A towed underwater vehicle dives and climbs on a pair of these, one each side, and each must give about 280 N of lift at 5 knots in seawater without asking more than 13 N m of its drive. It sits on the flat face of a 56 mm hub, 7 clear of the hull's flank: from that face a 16 mm steel shaft stands out 115, with an M4 cross thread at 58, and two 6 mm pins stand out 12, one 21 ahead of the shaft and one 17 behind. It may reach 330 out from the face, turns 30 degrees each way, must come off for transport and must not go on the wrong way round; six are needed a year.

Lift sets the area. With a coefficient of 1.15 at 2.57 m/s, 280 N needs 0.072 m²: a chord of 290 and a span of 248, well inside the room.

The shaft lies 105 behind the nose. Lift acts near the quarter chord, 32.5 ahead of it, so the drive sees 280 x 0.0325 = 9.1 N m.

The section is symmetrical, so one shape serves both sides. It is 22 thick, which leaves 3 mm of plastic over the 16.1 shaft bore, and stays parallel until 20 behind the shaft. From there one arc runs to a 3 mm trailing edge. The nose is a full round.

Solid ASA is strong enough: past the shaft's end only about 10 N m remains, some 0.6 MPa. It is routed from plate on both faces, with no mould.

The pins take the torque in 6.2 holes, 16 deep. Their unequal distances let the fin on one way only. A countersunk M4 screw from each face holds it on the shaft.

CAD program (CadQuery, mm):

```python
"""Bow fin."""

import math
import cadquery as cq

FIN_T, FIN_EDGE_T, FIN_FLAT_AFT = 22, 3, 20
BOW_FIN = (105, 185, 248)  # chord ahead of the shaft, chord behind it, span
FIN_Y = 217
SPAR_D = 16
SPAR_END = 332
SPAR_SCREW_Y = 275
DRIVE_PIN_XS = (21, -17)  # unequal, so that a fin goes on one way round only
CLEARANCE = {3: 3.4, 4: 4.5, 5: 5.5, 6: 6.6, 8: 9}  # ISO 273 medium
SINK = {4: 9.2, 6: 13.7}  # for ISO 10642 heads


def tan(degrees):
    return math.tan(math.radians(degrees))


def drilled(d, depth):
    """A blind hole, up from the XY plane, that ends in the drill's point."""
    return (
        cq.Workplane("XZ")
        .polyline([(0, 0), (d / 2, 0), (d / 2, depth), (0, depth + d / 2 / tan(59))])
        .close()
        .revolve(360, (0, 0), (0, 1))
    )


def fin_section(ahead, behind):
    """Round nose, parallel past the spar, then one arc to the trailing edge."""
    r = FIN_T / 2
    return (
        cq.Workplane("XY")
        .moveTo(ahead, 0)
        .threePointArc((ahead - r + r * math.sqrt(0.5), r * math.sqrt(0.5)), (ahead - r, r))
        .lineTo(-FIN_FLAT_AFT, r)
        .tangentArcPoint((-behind, FIN_EDGE_T / 2), relative=False)
        .lineTo(-behind, 0)
        .mirrorX()
    )


DRIVE_PIN_DEPTH, SPAR_BORE, SPAR_DEPTH = 16, SPAR_D + 0.1, SPAR_END - FIN_Y + 2


def fin(ahead, behind, span, way):
    """The fin's blade; way = -1 turns the pair of drive pin holes half round."""
    blade = fin_section(ahead, behind).extrude(span)
    blade = blade.cut(drilled(SPAR_BORE, SPAR_DEPTH))
    for x in DRIVE_PIN_XS:
        blade = blade.cut(drilled(6.2, DRIVE_PIN_DEPTH).translate((way * x, 0, 0)))
    for plane, side in (("ZX", 1), ("XZ", -1)):
        face = cq.Workplane(plane, origin=(0, side * FIN_T / 2, SPAR_SCREW_Y - FIN_Y))
        blade = blade.copyWorkplane(face).cskHole(CLEARANCE[4], SINK[4], 90, depth=FIN_T / 2 - 1)
    return blade


result = fin(*BOW_FIN, 1)
```
